This is the outer wall of the turning head on top of a crane's column. It ties the jib's beam to the bearing hub inside. Heights are from its lower edge, where the lip of a rubber dust ring rubs at 106 to 110.5 mm radius.

Three steel rings, 208.6 mm across and 10 thick, are welded inside it at 29, 147 and 258. The lower two hold the hub; the top one carries a 219 mm lid at 268. On one side a beam 80 wide and 160 high is welded on, centred at 154; opposite it comes a stub 80 wide and 120 high, centred at 152. Both are coped to a 219 mm cylinder. An M6 cable clamp screws in at 236, 73° round from the beam.

The beam pulls outward with up to 6 kN and down with 3.2 kN, bends the joint with 0.7 kN m and, with the jib folded, twists it with 1 kN m. Indoors, painted with the arm. 200 a year.

A 219 × 6 mm structural tube already has the outside that beam and stub are coped to, so I saw a 270 mm length of it in S235, which welds well; facing takes it to 268.

Its raw bore is only 207 mm, and the rings measure 208.6. I bore it right through to 209. That leaves 0.2 mm all round the rings for assembly before welding, and a 5 mm wall. One plain bore also lets the rings go in from either end.

The beam's outline is about 480 mm round, so 6 kN over 480 × 5 mm is 2.5 MPa. Bending adds some 7 MPa and the twist 8 MPa of shear. The wall itself also bends where the beam pulls at it, and that counts for more. By the usual formula for a box section on a round tube, it gives way at 235 × 5² × (4 + 20 × (80/219)²) N, or 39 kN of pull, and at 39 kN × 0.16 m, or 6.3 kN m of bending. 6/39 + 0.7/6.3 is a little over a quarter of what it bears, and the middle ring backs the wall behind the beam. The lower edge stays square and plain for the dust lip. A sawn face would wear the rubber, so I face it on the lathe along with the bore. It ends at 109.5 mm radius and the lip hangs 1 mm over it, so the outer corner is deburred, or it cuts the lip. The only other feature is the M6 hole for the cable clamp, straight through the wall.

The model, in CadQuery:

```python
"""Head shell, bored out for the three rings inside.

It stands on its lower edge at z = 0, with the beam toward -x (180 degrees).
COLUMN_TOP, HEAD_Z, HEAD_TOP and CLIP_Z count from the floor.
"""

import math
import cadquery as cq

COLUMN_D, COLUMN_TOP = 219, 2678
COLUMN_WALL = 6  # the raw tube's wall, before it is bored
CAP_T = 20
RING_H = 18
HEAD_Z, HEAD_TOP, HEAD_BORE = COLUMN_TOP + CAP_T + RING_H, 2984, 209
CLIP_Z = 2952
CLIP_TURN = 253


def polar(r, angle, z=0):
    return cq.Vector(r * math.cos(math.radians(angle)), r * math.sin(math.radians(angle)), z)


def radial(r, angle, z):
    """On a round wall: z points outward, y up."""
    return cq.Plane(origin=polar(r, angle, z), xDir=polar(1, angle + 90), normal=polar(1, angle))


def round_tube(length, bore=COLUMN_D - 2 * COLUMN_WALL):
    return cq.Workplane("XY").circle(COLUMN_D / 2).circle(bore / 2).extrude(length)


clip_hole = (
    cq.Workplane(radial(COLUMN_D / 2, CLIP_TURN, CLIP_Z - HEAD_Z))
    .circle(6 / 2)
    .extrude(-2 * COLUMN_WALL)
)

shell = round_tube(HEAD_TOP - HEAD_Z, HEAD_BORE).cut(clip_hole)

result = shell
```
